Sheets of this shape make up the 76 mm long stator core of a three-phase motor. The core is also the motor's outer body, and must become one rigid, earthed block. Sizes in mm from the shaft axis.

- Rotor: 8 poles, 110 across, 3,000 rpm, with a 1 mm air gap.
- Winding: 36 coils in two layers. Each slot takes 54 wires of 1.18 mm, put in singly or a few at a time, and 0.25 mm insulation.
- Outside: 192 square, corners stepped in to 66, over a 0.2 mm coat of resin.
- Four M8 bolts pass at (±86, ±55.5). Sleeves 12 across surround two of them at the core's ends.
- The rotor's own sheets are 104 across.
- 760,000 a year.

Eight poles at 3,000 rpm reverse the flux at 200 Hz, so the core needs thin insulated sheet: M400-50A, 0.5 mm. At 760,000 a year it comes from a progressive die, and the disc from its 112 mm bore is large enough for the rotor's sheet.

Two layers of 36 coils need 36 slots. The teeth are parallel and 5 mm wide, so the flux density stays even along them. The slots run from radius 58 to 85 and have about 200 mm² for 59 mm² of copper, with enamel, insulation and air. The 2.6 mm mouth lets the wires in.

Four windows near the corners leave about 8 mm of yoke behind the slots. The bolt holes are 12.3 mm, to clear the sleeves.

A groove 4 mm wide and 0.8 deep in the middle of each side takes a weld seam below the surface. The outline is 191.6 mm, which leaves room for the resin.

The model, in build123d:

```python
"""Stator lamination."""

from math import cos, radians, sin, tan
from build123d import *

half = 96
sheet = 0.5
stack_step = 66
lobe_r, step_r = 7, 12
tie_x = 86
tie_y = 55.5
ties = [(tie_x, tie_y), (-tie_x, tie_y), (-tie_x, -tie_y), (tie_x, -tie_y)]
dowel_d = 12
resin_t = 0.2
weld_w, weld_floor, weld_depth = 4, 2, 0.8  # a groove along the middle of each side holds a weld seam
stator_bore, slots, tooth_w = 112, 36, 5
slot_mouth, slot_tip, slot_neck, slot_bottom, slot_r = 2.6, 57, 58, 85, 3.5
slot_pitch = 360 / slots
window = [(33, 90, 2.5), (58, 73, 2.5), (58, 90, 2.5)]


def polar(r, angle):
    return r * cos(radians(angle)), r * sin(radians(angle))


def slope(angle):
    return tan(radians(angle))


def turned(corners, angle):
    c, s = polar(1, angle)
    return [(x * c - y * s, x * s + y * c, *r) for x, y, *r in corners]


def repeated(corners, count):
    return [corner for k in range(count) for corner in turned(corners, k * 360 / count)]


def mirrored(corners):
    """A half outline above the X axis, closed by its image below."""
    return [(x, -y, *r) for x, y, *r in corners] + corners[::-1]


def rounding(before, corner, after):
    """Start, middle and end of the arc that rounds a corner (x, y, radius); the corner alone if it is sharp."""
    point = Vector(corner[:2])
    if len(corner) == 2:
        return [point]
    a, b = ((Vector(other[:2]) - point).normalized() for other in (before, after))
    opening, r = a.get_angle(b) / 2, corner[2]
    return [point + a * (r / slope(opening)), point + (a + b).normalized() * (r / sin(radians(opening)) - r), point + b * (r / slope(opening))]


def outline(corners, plane=Plane.XY):
    """A closed sketch through corners (x, y) or (x, y, radius)."""
    arcs = [rounding(corners[k - 2], corners[k - 1], corners[k]) for k in range(len(corners))]
    with BuildSketch(plane) as sketch:
        with BuildLine():
            for last, arc in zip(arcs[-1:] + arcs, arcs):
                if (arc[0] - last[-1]).length > 1e-6:
                    Line(last[-1], arc[0])
                if len(arc) == 3:
                    ThreePointArc(*arc)
        make_face()
    return sketch.sketch


def stepped(side, step):
    """The square of the frame with its corners stepped in, so that a key reaches the flange bolts."""
    return repeated([(side, step, lobe_r), (step, step, step_r), (step, side, lobe_r)], 4)


def slot_side(x, inset=0):
    """Half the width of a slot between parallel teeth."""
    return x * slope(slot_pitch / 2) - (tooth_w / 2 + inset) / cos(radians(slot_pitch / 2))


def grooved(inset=0):
    """Outline of the stator, with its four weld grooves."""
    side = half - inset
    return repeated(mirrored([(side, weld_w / 2), (side - weld_depth, weld_floor / 2)]) + stepped(side, stack_step - inset)[:3], 4)


lamination_outline = grooved(resin_t)
slot_outline = mirrored([(stator_bore / 2 - 1, slot_mouth / 2), (slot_tip, slot_mouth / 2), (slot_neck, slot_side(slot_neck)),
                         (slot_bottom, slot_side(slot_bottom), slot_r)])
stator_windows = [turned(shape, angle) for shape in (window, [(-x, y, r) for x, y, r in window[::-1]]) for angle in (0, 180)]
stack_hole = dowel_d + 0.3

with BuildPart() as lamination:
    with BuildSketch():
        add(outline(lamination_outline))
        Circle(stator_bore / 2, mode=Mode.SUBTRACT)
        with PolarLocations(0, slots):
            add(outline(slot_outline), mode=Mode.SUBTRACT)
        for shape in stator_windows:
            add(outline(shape), mode=Mode.SUBTRACT)
        with Locations(*ties):
            Circle(stack_hole / 2, mode=Mode.SUBTRACT)
    extrude(amount=sheet)

result = lamination.part
```
